On a V-tailed drone, the gap between the right tail panel and the tail cone needs a smooth root fairing. The panel lies in a plane 41° above level. Its root is 112 mm from the aircraft's centre plane, measured in that plane, with a 301 mm chord and a symmetrical section 10% thick. Measured aft from the root's leading edge, a 4 mm dowel enters at 51 mm, the 12 mm spar passes at 136 mm and the servo's leads, in a 10 mm way, at 186 mm. The dowel stops the panel twisting about its spar and brings about 20 N. The cone's half width falls from 63 mm at the leading edge to 37 mm at the trailing edge. The panel slides off for service, and its spar comes out of the cone with it. Airspeed is 75 km/h, in light rain; 240 right-hand fairings a year.

I make this a hollow ABS moulding with a 1.4 mm wall, painted like the skins. It starts as the panel's own root section and swells toward the cone, fore, aft and in thickness. Because it only grows inboard, it draws from the mould along the span, and so does the core that forms the hollow.

The outboard end is a closed face against the panel. It has a 12.2 mm hole for the spar, a 10 mm one for the leads and a 4.1 mm one for the dowel, which is the close fit because it takes the twist. A bare 1.4 mm wall would be a poor bearing for a pin, so each hole gets a collar 1.5 mm thick that runs 3 mm further in.

The inboard edge is cut to the cone's surface with 0.13 mm for glue. That surface ends the fairing all round, nearest the centre plane at the trailing edge, about 35 mm from it in the panel's plane. The program's trim at 25 mm lies inside the cone and cuts nothing. The hollow stops short of the trailing edge, where the two walls merge.

The part in FreeCAD (millimetres):

```python
"""Right tail fairing, in the panel's plane: X from the aircraft's centre plane, negative on the right,
Y aft, with the root's leading edge at 649, and Z up, square to the panel."""

import math
import FreeCAD as App
import Part
from FreeCAD import Vector

BOND = 0.13  # glue line under a formed skin
PLAY = 0.2  # of tabs in slots and tubes in holes
SEAM = 0.08  # each half stops this short of its parting
GAP = 0.5  # round hatches and at field joints
HULL = [
    (-815, 34, 288, 356, 322, 2, 2),
    (-765, 62, 271, 383, 322, 2.1, 2.1),
    (-690, 88, 258, 415, 326, 2.1, 2.2),
    (-560, 110, 245, 461, 336, 2.2, 2.3),
    (-430, 121, 240, 488, 350, 2.3, 2.4),
    (-320, 125, 240, 497, 360, 2.5, 2.5),
    (-200, 127, 242, 497, 366, 2.6, 2.5),
    (0, 128, 248, 486, 370, 2.6, 2.5),
    (150, 124, 256, 470, 370, 2.6, 2.5),
    (300, 108, 263, 452, 368, 2.5, 2.4),
    (460, 85, 269, 434, 362, 2.4, 2.3),
    (625, 65, 276, 414, 350, 2.3, 2.2),
    (810, 49, 285, 386, 335, 2.1, 2.1),
    (1000, 32, 288, 352, 320, 2, 2),
]
TAIL_Y = HULL[-1][0]
KEEL_DRAFT = 2  # the halves meet in a shallow ridge
MOULD_WALL = 1.4


class Panel:
    def __init__(self, root, tip, lead, trail, rake, thick, camber):
        self.root = root
        self.tip = tip
        self.lead = lead
        self.trail = trail
        self.rake = rake
        self.thick = thick
        self.camber = camber


TAIL = Panel(112, 646, (649, 0.226), (950, 0), (440, 152, 3), 0.10, 0)
TAIL_PLACE = App.Placement(Vector(0, 0, 325), App.Rotation(Vector(0, 1, 0), -41))
SKIN = 0.7
TAIL_SPAR_Y = 785
TAIL_SPAR = (12, 0.7)
TAIL_CABLE_Y = 835
SERVO_WAY = 10
DOWEL = (4, 12)
DOWEL_Y = 700


def block(x0, x1, y0, y1, z0, z1):
    return Part.makeBox(x1 - x0, y1 - y0, z1 - z0, Vector(x0, y0, z0))


def rod(diameter, a, b):
    a, b = Vector(*a), Vector(*b)
    return Part.makeCylinder(diameter / 2, (b - a).Length, a, b - a)


def spline(points):
    curve = Part.BSplineCurve()
    curve.interpolate(Points=points, Parameters=[float(k) for k in range(len(points))])
    return curve.toShape()


def smooth(rows, at):
    """The values between rows, on curves that pass through them and never overshoot."""
    k = min(max(sum(r[0] <= at for r in rows) - 1, 0), len(rows) - 2)
    rate = lambda i, c: (rows[i + 1][c] - rows[i][c]) / (rows[i + 1][0] - rows[i][0])

    def slope(i, c):
        if i in (0, len(rows) - 1):
            end, inner = (0, 1) if i == 0 else (i - 1, i - 2)
            return rate(end, c) + (rate(end, c) - rate(inner, c)) * 0.4
        p, q = rate(i - 1, c), rate(i, c)
        return 2 * p * q / (p + q) if p * q > 0 else 0

    h = rows[k + 1][0] - rows[k][0]
    t = (at - rows[k][0]) / h
    return [(1 + 2 * t) * (1 - t) ** 2 * rows[k][c] + t * (1 - t) ** 2 * h * slope(k, c) + t * t * (3 - 2 * t) * rows[k + 1][c] + t * t * (t - 1) * h * slope(k + 1, c) for c in range(1, len(rows[0]))]


def stations(start, end, count, swing):
    """Places between start and end at even steps along the curve swing()."""
    fine = [start + (end - start) * k / 400 for k in range(401)]
    run = [0]
    for a, b in zip(fine, fine[1:]):
        run.append(run[-1] + math.hypot(b - a, swing(b) - swing(a)))
    places = [start]
    for k in range(1, count):
        s = run[-1] * k / count
        i = sum(r <= s for r in run) - 1
        places.append(fine[i] + (fine[i + 1] - fine[i]) * (s - run[i]) / (run[i + 1] - run[i]))
    return places + [end]


def hull_point(y, turn):
    """The skin at y, turn degrees round from the spine."""
    half, belly, spine, mid, above, below = smooth(HULL, y)
    s, c = math.sin(math.radians(turn)), math.cos(math.radians(turn))
    high, power = (spine - mid, above) if c > 0 else (belly - mid, below)
    r = (abs(s) ** power + abs(c) ** power) ** (-1 / power)
    lean = math.tan(math.radians(KEEL_DRAFT)) * half * abs(s) * c * c * math.copysign(1, c)
    return Vector(half * r * s, y, mid + high * r * abs(c) - lean)


def hull_normal(y, turn):
    a, b = max(turn - 0.5, 0), min(turn + 0.5, 180)
    normal = (hull_point(y, b) - hull_point(y, a)).cross(hull_point(y + 1, turn) - hull_point(y - 1, turn))
    normal.normalize()
    return normal


def hull_side(y, inset=0.0, count=20):
    """The left half of the section at y, from spine to belly, inset square to the skin."""
    points = []
    for k in range(count + 1):
        turn = 180 * k / count
        p, n = hull_point(y, turn), hull_normal(y, turn)
        flat = Vector(n.x if 0 < k < count else 0, 0, n.z)
        points.append(p - flat * (inset / flat.Length**2))
    return points


def hull_outline(y, inset):
    left = hull_side(y, inset)
    return Part.Wire([spline(left), spline([Vector(-p.x, p.y, p.z) for p in left[::-1]])])


def hull_stations(start, end):
    return stations(start, end, max(round((end - start) / 35), 8), lambda y: 2 * smooth(HULL, y)[0])


def hull(start, end, inset=0.0):
    """The solid fuselage between two stations."""
    return Part.makeLoft([hull_outline(y, inset) for y in hull_stations(start, end)], True, False, False, 8)


def lead(panel, x):
    start, back, power = panel.rake
    return panel.lead[0] + panel.lead[1] * (x - panel.root) + back * (max(x - start, 0) / (panel.tip - start)) ** power


def trail(panel, x):
    return panel.trail[0] + panel.trail[1] * (x - panel.root)


def foil(panel, u, side):
    """Height of the upper (1) or lower (-1) side over the chord, at u along it; both as parts of the chord."""
    thick = 5 * panel.thick * (0.2969 * math.sqrt(u) - 0.126 * u - 0.3516 * u**2 + 0.2843 * u**3 - 0.1036 * u**4)
    return 4 * panel.camber * u * (1 - u) * (1.2 - u / 2) + side * thick


def foil_side(panel, x, side, out=SKIN, count=16, end=1.0):
    """One side of the section at x, from nose to tail, so far outside the skin's inner face."""
    swept = math.hypot(1, lead(panel, x + 0.5) - lead(panel, x - 0.5))
    nose = lead(panel, x) + SKIN * swept
    chord, points = trail(panel, x) - nose, []
    for k in range(count + 1):
        u = end * (k / count) ** 2
        rise = (foil(panel, u + 1e-4, side) - foil(panel, u, side)) / 1e-4
        normal = Vector(0, -1, 0) if k == 0 else Vector(0, -side * rise, side)
        normal.normalize()
        lift = side * SEAM * u
        points.append(Vector(x, nose + u * chord + out * normal.y * (swept if normal.y < 0 else 0), chord * foil(panel, u, side) + lift + out * normal.z))
    return points


def foil_outline(upper, lower):
    return Part.Wire([spline(upper[::-1] + lower[1:]), Part.LineSegment(lower[-1], upper[-1]).toShape()])


FLARE = [(TAIL.root - GAP, 0, 0, 0, 0), (92, 1, 0.5, 0.3, 0.7), (72, 5, 1.5, 1, 1.9), (50, 8, 4, 2, 3.8), (22, 8, 10, 3, 6.5)]
FLARE_ROOM = 0.96, 0.001  # the hollow ends at this part of the chord, later as it grows
FLARE_EDGE = 25  # a trim inside the cone, whose surface ends the fairing further out: at about 35 by the trailing edge, and at more ahead of it
FLARE_HOLES = [(TAIL_SPAR_Y, TAIL_SPAR[0] + PLAY), (TAIL_CABLE_Y, SERVO_WAY), (DOWEL_Y, DOWEL[0] + PLAY / 2)]


def flared(x, fore, aft, swell, fillet_, wall):
    """The root section of the tail, moved in to x and grown."""
    sides, shift = [], TAIL.lead[1] * (TAIL.root - x)
    end = min(FLARE_ROOM[0] + FLARE_ROOM[1] * fillet_, 0.99) if wall else 1
    for side in (1, -1):
        points = foil_side(TAIL, TAIL.root, side, SKIN - 1.1 * wall, end=end)
        us = [end * (k / (len(points) - 1)) ** 2 for k in range(len(points))]
        grow = lambda u: 3 * swell * math.sqrt(u) * (1 - u) ** 5 + fillet_ * 2 * math.sqrt(u) * (1 - 0.97 * u)
        sides.append([Vector(x, p.y - (fore + shift) * (1 - u) ** 3 + aft * u**4, p.z + side * grow(u)) for p, u in zip(points, us)])
    return foil_outline(*sides)


def flare(wall=0.0):
    first, *rows, last = FLARE
    rows = [(first[0] - wall, *first[1:]), *rows, (last[0] - wall, *last[1:])]
    return Part.makeLoft([flared(*row, wall) for row in rows], True, False, False, 8)


def flare_seat():
    """The cone under the fairing, in the tail's plane."""
    return hull(580, TAIL_Y, -BOND).transformed(TAIL_PLACE.inverse().toMatrix())


def flare_trim():
    """All that lies inboard of FLARE_EDGE; the cone has already cut the fairing away there."""
    return block(0, FLARE_EDGE, 580, TAIL_Y, -100, 100)


def flare_core():
    """The hollow of the fairing, with the holes in its face and the collars round them."""
    face, depth = TAIL.root - GAP, 3
    pins = [rod(d, (face - 2 * depth, y, 0), (face, y, 0)) for y, d in FLARE_HOLES]
    collars = [rod(d + 3, (face - MOULD_WALL - depth, y, 0), (face, y, 0)) for y, d in FLARE_HOLES]
    return flare(MOULD_WALL).cut(collars).fuse(pins)


def make_left_tail_fairing():
    return flare().cut(flare_core()).cut(flare_seat()).cut(flare_trim())


shape = make_left_tail_fairing()

result = shape.mirror(Vector(0, 0, 0), Vector(1, 0, 0))
Part.show(result)
```
